Four M6 bolts hold a drone's wing to its fuselage, and each needs an anchor that leads its pull into a 4 mm plywood bulkhead. Take the anchor's top face as datum: the wing's mount, 10 mm thick sideways, rests on it, and the bolt enters 15 mm. The bolt's axis stands 7 mm from the bulkhead's face, and the bulkhead begins 42 mm down. If two anchors carry the whole 55 kg at 3.8 g, each sees about 1,030 N upward. The wing comes off often. At four per aircraft we need 240 a year.

The pull has to travel from a steel bolt into thin plywood, which wants a long, flat contact. I use a plain bar of 6061, 12 × 14 mm and 100 mm long. Its 14 mm depth puts the bolt's axis 7 mm from the face that lies on the bulkhead, and 12 mm leaves 3 mm of metal either side of the M6 thread.

Of its length, 58 mm lies against the wood. Less the two screw holes, that is about 650 mm² of glue, so 1,030 N makes 1.6 MPa. Two M5 cross holes, tapped right through at 57 and 87 mm, take screws from behind the bulkhead, so the joint doesn't depend on glue alone.

The M6 thread is 18 mm deep for 15 mm of bolt, which suits frequent use in aluminium. 12 × 14 mm isn't a common stock size, so a wider 12 mm flat is first milled down to 14 mm. After that, sawing, drilling and tapping in a jig is all it takes.

The part in build123d (millimetres):

```python
"""Wing post. Takes a wing bolt's pull straight into a bulkhead, to which it is bonded and screwed; its top is the origin."""

from build123d import *

PITCH = {3: 0.5, 4: 0.7, 5: 0.8, 6: 1.0}
POST, POST_SCREWS, POST_THREAD, POST_DRILL = (12, 14, 100), (57, 87), 18, 21  # screws from its top
HIGH = (Align.CENTER, Align.CENTER, Align.MAX)


def pin(d, start, way, length):
    return Solid.make_cylinder(d / 2, length, Plane(start, z_dir=way))


def turned(*outline):
    """A solid of revolution about Z through (diameter, z) corners."""
    return Solid.revolve(Face(Wire.make_polygon([(d / 2, 0, z) for d, z in outline])), 360, Axis.Z)


core = 6 - PITCH[6]
with BuildPart() as post:
    Box(*POST, align=HIGH)
    add(turned((0, 0), (6, 0), (6, -POST_THREAD), (core, -POST_THREAD), (core, -POST_DRILL), (0, -POST_DRILL - 0.3 * core)), mode=Mode.SUBTRACT)  # M6
    add([pin(5, (0, -POST[1], -down), (0, 1, 0), 2 * POST[1]) for down in POST_SCREWS], mode=Mode.SUBTRACT)  # M5

result = post.part
```
